At two corners of a drone's landing frame, three 12 mm aluminium tubes with 1 mm walls must be held together; 80 such joints are needed a year. Taking the point where the tube axes cross as datum, with x forward, y left and z up at the front right corner (the rear left one is the same, turned half round), a skid runs through along x, a cross rod leaves along +y, and a leg rises toward (−155, 102, 498), both starting 11 mm from the datum. The skid is cross-drilled for M3 at x = 14.5 mm and the other two 16 mm from their ends, and a hard landing on rough, wet grass sends 314 N down the leg.

The leg leans in two directions at once, which would make a machined block awkward and a mould expensive for 80 a year. Printed in nylon powder, the joint needs neither tool nor supports.

A 20 mm barrel, 40 mm long, slides over the skid, and two 19 mm branches reach 35 mm from the centre. All bores are 12.2 mm, which leaves 3.9 mm of wall round the skid and 3.4 mm in the branches.

The branch sockets are blind and start 11 mm out, so the leg's end stands on solid nylon. Its ring of 34.6 mm² presses with 314 / 34.6 = 9 MPa, and the bolt is spared the landing load. Each tube has one 3.4 mm cross hole, with flats 17 mm apart that seat the screw's head and the nut squarely on the round body.

The model, in FreeCAD:

```python
"""Corner joint right."""

import math
import FreeCAD as App
import Part
from FreeCAD import Vector

ARM_Z = 533
THIN = 1.52
CLEAR = {3: 3.4, 4: 4.5, 5: 5.5}
HUB_HALF = 23
BASE_TOP = ARM_Z - HUB_HALF
BASE_Z = BASE_TOP - THIN
ROD_D = 12
ROD_PLAY = 0.2
TRACK = 520
SKID_Z = 10
LEG_TOP_X, LEG_TOP_Y = 105, 158  # where the leg's axis ends at the top, from the drone's middle
ROD_START = 11
ROD_HOLE_AT = 16
JOINT_D, JOINT_L, JOINT_BRANCH_D, JOINT_BRANCH_L, JOINT_FLATS, SKID_BOLT_X = 20, 40, 19, 35, 17, 14.5
LEG_RUN = Vector(LEG_TOP_X - TRACK / 2, LEG_TOP_Y - TRACK / 2, BASE_Z - SKID_Z)
LEG_LEAN = math.degrees(math.acos(LEG_RUN.z / LEG_RUN.Length))
LEG_AZIMUTH = math.degrees(math.atan2(-LEG_RUN.y, -LEG_RUN.x))
ORIGIN = Vector(0, 0, 0)
X, Y, Z = Vector(1, 0, 0), Vector(0, 1, 0), Vector(0, 0, 1)


def bolt_seats():
    """A cross hole along y, with a flat for the head and one for the nut."""
    hole = Part.makeCylinder(CLEAR[3] / 2, JOINT_FLATS, Vector(0, -JOINT_FLATS / 2, 0), Y)
    head = Part.makeCylinder(4, 2, Vector(0, JOINT_FLATS / 2, 0), Y)
    nut = Part.makeCylinder(4, 2, Vector(0, -JOINT_FLATS / 2, 0), -Y)
    return hole.multiFuse([head, nut])


def joint_branches(hand):
    """From a front corner's centre: the frames of the leg and the cross rod, z along each. hand is 1 on the left."""
    leg = App.Rotation(Z, LEG_AZIMUTH * hand) * App.Rotation(Y, -LEG_LEAN)
    cross_rod = App.Rotation(X, 90 * hand) * App.Rotation(Z, -90)
    return [App.Placement(ORIGIN, leg), App.Placement(ORIGIN, cross_rod)]


def make_corner_joint_left():
    bore, branches = (ROD_D + ROD_PLAY) / 2, joint_branches(1)
    joint = Part.makeCylinder(JOINT_D / 2, JOINT_L, Vector(-JOINT_L / 2, 0, 0), X)
    joint = joint.makeChamfer(1.5, [e for e in joint.Edges if isinstance(e.Curve, Part.Circle)])

    branch = Part.makeCylinder(JOINT_BRANCH_D / 2, JOINT_BRANCH_L)
    joint = joint.multiFuse([branch.transformed(b.toMatrix()) for b in branches]).removeSplitter()

    joint = joint.cut(Part.makeCylinder(bore, JOINT_L, Vector(-JOINT_L / 2, 0, 0), X))
    rod = Part.makeCylinder(bore, JOINT_BRANCH_L, Vector(0, 0, ROD_START))
    for b in branches:
        joint = joint.cut(rod.transformed(b.toMatrix()))

    seats = bolt_seats()
    bolt_at = App.Placement(Vector(0, 0, ROD_START + ROD_HOLE_AT), App.Rotation())
    for place in [b * bolt_at for b in branches] + [App.Placement(Vector(SKID_BOLT_X, 0, 0), App.Rotation())]:
        joint = joint.cut(seats.transformed(place.toMatrix()))
    return joint.removeSplitter()


other = make_corner_joint_left()
result = other.mirror(ORIGIN, Y)
Part.show(result)
```
